This panel closes the left upper side of a sweeper's welded sheet shell, between the roof and the flank. From its front upper corner, with x outward, y rearward and z up in mm, the roof's edge runs through (119, 208, 39) to (119, 621, 116). The lower neighbours' edge runs from (46, -176, -194) through (212, 75, -172) to (212, 636, -67). In front it meets the bonnet. Behind, the rear body ends in a 12 mm flange turned inward.

Two camera housings are welded to it. One stands outside, from y = 459 to 609; its outline on the panel spans z = -82 to 38 at the front and -73 to 29 at the rear. Its camera, 122 mm long, goes in from behind the panel. The other is a recess from y = 333 to 409 and z = -82 to -18. The seams are ground flush and painted, and face the weather. 150 a year.

The given corners don't lie in one plane, but they do lie in two, which meet in a line from the roof's edge to the lower edge. So the panel is a single 1.5 mm DC01 sheet, laser-cut and bent by about 28° along that line. This saves a visible weld that would have to be ground.

A second bend turns the rear edge inward as a 12 mm flange. It lies against the rear body's flange, so the two halves of the shell meet on a stiff, well-located seam. Every other edge stands back a little from its neighbour for the weld.

The opening under the outer camera housing stays 6 mm inside its outline. That leaves metal for the housing to stand on, and at about 138 mm long it lets the 122 mm camera through. Only at its lower rear corner does the housing run past the panel's lower edge, by up to 2 mm over a length of 16 mm; its weld there must bridge a gap of up to 0.8 mm to the flank. The recess's opening is only 1 mm inside its rim, because the recess is welded on from behind.

The part in FreeCAD (millimetres):

```python
"""Left hood cheek, drawn about the sweeper's own datum: the brief's front upper corner is R1, at (238, -431, 1122)."""

import math

import FreeCAD as App
import Part
from FreeCAD import Vector

X, Y, Z = Vector(1, 0, 0), Vector(0, 1, 0), Vector(0, 0, 1)
SKIN = 1.5
SEAM = 0.08  # each edge of a welded seam stands back by this
FLANK_X, ROOF_SLOPE = 450, math.tan(math.radians(10.6))
BODY_FLANGE = 12  # the flanges on which front and rear body meet
SIDE_POD_Y, SIDE_POD, POCKET_Y, POCKET_Z = (28, 178), [(1160, None), (1133, 440), (1085, 490), (1040, None)], (-98, -22), (1040, 1104)


def outline(points):
    """A flat face through points."""
    return Part.Face(Part.makePolygon([*points, points[0]]))


def normal_of(points):
    return sum((a.cross(b) for a, b in zip(points, points[1:] + points[:1])), Vector()).normalize()


def inset(points, by):
    """The flat polygon with each edge moved inward by its own amount."""
    n, count, moved = normal_of(points), len(points), []
    by = by if isinstance(by, list) else [by] * count
    for k, p in enumerate(points):
        a, b = (n.cross(e.normalize()) for e in (p - points[k - 1], points[(k + 1) % count] - p))
        c = a.dot(b)
        moved.append(p + (a * (by[k - 1] - c * by[k]) + b * (by[k] - c * by[k - 1])) * (1 / (1 - c * c)))
    return moved


def folded(base, flaps, t, side):
    """One folded sheet. base is a flat polygon; the metal lies toward side of it, and the flaps are bent away from that side.
    Each flap is the number of its edge in base, its polygon, which starts with that edge, and how far its other edges stand back.
    The inside radius is t. The other edges of base stand back for their weld."""
    n = normal_of(base)
    if n.dot(side) < 0:
        n = n * -1
    backs, bends = [SEAM] * len(base), []
    for j, flap, gap in flaps:
        outward = (base[(j + 1) % len(base)] - base[j]).cross(normal_of(base)).normalize()
        onward = normal_of(flap).cross(flap[1] - flap[0]).normalize()
        angle = outward.getAngle(onward)
        hinge = outward.cross(onward).normalize()
        backs[j] = t * math.tan(angle / 2)
        bends.append((j, inset(flap, [backs[j]] + [gap] * (len(flap) - 1)), hinge, math.degrees(angle)))
    flat = inset(base, backs)
    solids = [outline(flat).extrude(n * t)]
    for j, flap, hinge, angle in bends:
        solids.append(outline(flap).extrude(App.Rotation(hinge, angle).multVec(n) * t))
        start = flat[j]
        spans = [sorted((p - start).dot(hinge) for p in edge) for edge in ((start, flat[(j + 1) % len(flat)]), flap[:2])]
        a = start + hinge * max(s[0] for s in spans)
        b = start + hinge * min(s[1] for s in spans)
        solids.append(outline([a, b, b + n * t, a + n * t]).revolve(start - n * t, hinge, angle))
    return solids[0].fuse(solids[1:], 1e-5).removeSplitter()


def on_plane(points, x=None, y=None, z=None):
    """The point of the plane through three points that has two given coordinates."""
    origin, n = points[0], normal_of(list(points[:3]))
    free = X if x is None else Y if y is None else Z
    start = Vector(x or 0, y or 0, z or 0)
    return start + free * ((origin - start).dot(n) / free.dot(n))


def opening(points, radius):
    """A cutter that reaches 3 to each side of a flat polygon, with rounded corners."""
    n = normal_of(points)
    block = outline([p - n * 3 for p in points]).extrude(n * 6)
    corners = [e for e in block.Edges if abs(e.Length - 6) < 1e-4]
    return block.makeFillet(radius, corners)


def roof_z(y):
    return 1122 + (y + 431) * ROOF_SLOPE


R1, R2, R3, R4 = Vector(238, -431, roof_z(-431)), Vector(357, -223, roof_z(-223)), Vector(357, 190, roof_z(190)), Vector(357, 835, 1168)  # roof
H1 = Vector(284, -607, 928)  # the hood's lower edge
H2 = on_plane((R1, H1, R2), x=FLANK_X, y=-356)
H3, H4 = (on_plane((R2, R3, H2), x=FLANK_X, y=y) for y in (-138, 205))
SEAM_IN = (normal_of([R2, R3, H4]) + normal_of([R3, R4, H4])).normalize()  # halves the crease on which the two bodies meet
SEAM_ACROSS = SEAM_IN.cross(H4 - R3).normalize()


def off_seam(corner, toward):
    return corner + (toward - corner) * ((SKIN + SEAM) / abs((toward - corner).dot(SEAM_ACROSS)))


def seam_flange(a, b, way):
    return [a, b, *(p + (way + (q - p).normalize() * 0.5) * BODY_FLANGE for p, q in ((b, a), (a, b)))]


R3F, H4F = off_seam(R3, R2), off_seam(H4, H3)  # front of that seam
CHEEK = [R2, R3F, H4F, H2]
CHEEK_OUT = normal_of(CHEEK)
if CHEEK_OUT.x < 0:
    CHEEK_OUT = CHEEK_OUT * -1
SHOULDER = [p + CHEEK_OUT * SKIN for p in CHEEK]
SIDE_POD_ENDS = [[on_plane(SHOULDER, y=y, z=z) if x is None else Vector(x, y, z) for z, x in SIDE_POD] for y in SIDE_POD_Y]
for corner, knee in ((0, 1), (3, 2)):  # the pod's top and underside run level into the rising shoulder
    way, start = SIDE_POD_ENDS[0][corner] - SIDE_POD_ENDS[0][knee], SIDE_POD_ENDS[1][knee]
    SIDE_POD_ENDS[1][corner] = start + way * ((SHOULDER[0] - start).dot(CHEEK_OUT) / way.dot(CHEEK_OUT))
POCKET_TOP, POCKET_LIP = ([on_plane(CHEEK, y=y, z=z) for y in POCKET_Y] for z in reversed(POCKET_Z))


def make_left_hood_cheek():
    flaps = [(3, [R2, H2, H1, R1], SEAM), (1, seam_flange(R3F, H4F, SEAM_IN), 0)]
    cheek = folded(CHEEK, flaps, SKIN, X)
    under_pod = inset([SIDE_POD_ENDS[i][k] for i, k in ((0, 0), (1, 0), (1, 3), (0, 3))], 6)
    cheek = cheek.cut(opening(under_pod, 3))
    return cheek.cut(opening(inset([*POCKET_TOP, *POCKET_LIP[::-1]], 1), 5))


result = make_left_hood_cheek()
Part.show(result)
```
